This plate carries one corner's running gear on a seabed crawler; eight a year. Coordinates in mm from the wheel hub's axis: first toward the vehicle's near end, then up. The floor is at -85.

- Hub housing: 50 spigot, six M5 on a 68 circle.
- Motor tubes: 60 across at (-105.5, 176.5), 55 across at (-109.1, 117). Both slide ±2 sideways to tension belts. Their flanges take M5 at ±30, ±23 and ±28, ±21 from those centres. A set screw from the side locks each tube.
- Jack bar: M5 at (-57, 131.8) and (-57, 161.8).
- Anode: M5 at (-100, 10).
- Frame: M6 at -118, -78 and -38, with 6 mm dowels at -130 and -26. Repeat at heights 76, 63 and 45 for three ride heights.

The flipper's torque reaches 101 N·m. Seawater and gravel.

Nearly everything here is a hole in one plane, so I start from a laser-cut blank of 10 mm 6061. The hub bore and tube slots are milled afterwards, because a laser edge is too rough to locate a housing.

Ten millimetres gives the M5 and M6 threads full depth without nuts. It also leaves 2.5 mm either side of the M5 set screws, which enter through the edge.

The dowels are 104 mm apart, so 101 N·m alone puts 970 N on each. But a blow under the flipper's tip wheel, 153.5 mm out from the hub, needs 658 N for that torque, and this force reaches the dowels too: 658 × 283.5 / 104 = 1,790 N on the one at -26, and 1,140 N on the one at -130. A dowel enters the plate by 6 mm, so its hole bears 50 MPa, which 6061-T6 stands easily. The bolts only clamp. The dowels' holes are reamed.

The slots are 60.4 and 55.4 mm high. They leave just 1.6 mm between them and about 3 mm above the upper one. Those strips carry little: belt pull enters through the flange screws and the jack bar, beside the slots.

The lower edge is rounded about the hub with a 44 mm radius, and stays 38 mm off the floor.

The part in CadQuery (millimetres):

```python
"""Side plate."""

import math
import cadquery as cq

FRAME_Z = 151
BAR = 20
ANODE_AT = (-100, 10)
HUB_Y, HUB_Z = 228, 85
PLATE_T = 10
PLATE_OUTLINE = [(-147, 210, 4), (-34, 210, 6), (-30, 160, 20), (0, 126, 40), (47, 38, 30), (47, -57, 44), (-147, -15, 10)]  # outward, up, radius; from the hub
MOUNT_Y, MOUNT_STEPS = (110, 150, 190), (0, 13, 31)  # three mounting heights
DOWEL_Y = (98, 202)
DOWEL_D = 6
BELT_PITCH = 8
BELT_LAND = 0.69
PINION_TEETH, PULLEY_TEETH = 20, 48
PINION_R, PULLEY_R = (n * BELT_PITCH / math.tau - BELT_LAND for n in (PINION_TEETH, PULLEY_TEETH))
SWING_TUBE, TRACK_TUBE = {"d": 60, "bolt": (30, 23)}, {"d": 55, "bolt": (28, 21)}
SWING = {"teeth": 86, "lean": 30.5, "tube": SWING_TUBE, "reserve": 1.5}
TRACK = {"teeth": 75, "lean": 43, "tube": TRACK_TUBE, "reserve": 0}
TAKE_UP = 2  # each motor tube slides so far each way from the middle of its travel, to tighten its own belt
JACK_U = -57
JACK_BOLT_V = 15
HOUSING_D = 50
HOUSING_PCD = 68
SIGNS = (-1, 1)
CLEAR = {3: 3.4, 4: 4.5, 5: 5.5, 6: 6.6, 8: 9}


def polar(r, angle):
    return r * math.cos(math.radians(angle)), r * math.sin(math.radians(angle))


def corners_of(x, y):
    return [(u * x, v * y) for u in SIGNS for v in SIGNS]


def loop_length(r1, r2, span):
    a = math.asin((r1 - r2) / span)
    return 2 * span * math.cos(a) + r1 * (math.pi + 2 * a) + r2 * (math.pi - 2 * a)


def belt_span(drive):
    """The centre distance at which the stock belt is taut."""
    span = 200
    for _ in range(20):
        span += (drive["teeth"] * BELT_PITCH - loop_length(PULLEY_R + BELT_LAND, PINION_R + BELT_LAND, span)) / 2
    return round(span, 1)


def pinion_at(drive):
    """Outward and up from the hub."""
    return tuple(round(v, 2) for v in polar(belt_span(drive), 90 + drive["lean"]))


def slot_at(drive):
    """The middle of a motor tube's travel."""
    u, v = pinion_at(drive)
    return u - drive["reserve"], v


MOUNT_V = FRAME_Z + BAR / 2 - HUB_Z
PLATE_EDGE = PLATE_OUTLINE[0][0]
PLATE_TUBE_PLAY, PLATE_HUB_D = 0.4, HOUSING_D + 0.05
JACK_V = (pinion_at(SWING)[1] + pinion_at(TRACK)[1]) / 2
JACK_BOLTS = [(JACK_U, JACK_V + s * JACK_BOLT_V) for s in SIGNS]
MOUNT_BOLTS = [(y - HUB_Y, MOUNT_V - step) for y in MOUNT_Y for step in MOUNT_STEPS]
DOWELS = [(y - HUB_Y, MOUNT_V - step) for y in DOWEL_Y for step in MOUNT_STEPS]
TUBE_BOLTS = [(slot_at(d)[0] + u, slot_at(d)[1] + v) for d in (SWING, TRACK) for u, v in corners_of(*d["tube"]["bolt"])]

# Outline
plate = cq.Workplane("XY").polyline([c[:2] for c in PLATE_OUTLINE]).close().extrude(PLATE_T)
for x, y, radius in PLATE_OUTLINE:
    plate = plate.edges(cq.selectors.NearestToPointSelector((x, y, PLATE_T / 2))).fillet(radius)

# Hub, bolts and dowels; threads at their nominal diameter
plate = (
    plate
    .pushPoints([(0, 0)]).circle(PLATE_HUB_D / 2).cutBlind(PLATE_T)
    .polarArray(HOUSING_PCD / 2, 0, 360, 6).circle(CLEAR[5] / 2).cutBlind(PLATE_T)
    .pushPoints(MOUNT_BOLTS).circle(6 / 2).cutBlind(PLATE_T)
    .pushPoints(DOWELS).circle((DOWEL_D + 0.05) / 2).cutBlind(PLATE_T)
    .pushPoints([*TUBE_BOLTS, *JACK_BOLTS, ANODE_AT]).circle(5 / 2).cutBlind(PLATE_T)
)

# Motor tube slots, each with its tightening screw from the plate's edge
for drive in (SWING, TRACK):
    u, v = slot_at(drive)
    tube_d = drive["tube"]["d"]
    width = tube_d + PLATE_TUBE_PLAY
    slot = cq.Workplane("XY").center(u, v).slot2D(2 * TAKE_UP + width, width).extrude(PLATE_T)
    screw = (
        cq.Workplane("YZ", origin=(PLATE_EDGE, v, PLATE_T / 2))
        .circle(5 / 2)
        .extrude(u - PLATE_EDGE - tube_d / 2 + 1)
    )
    plate = plate.cut(slot).cut(screw)

result = plate
```
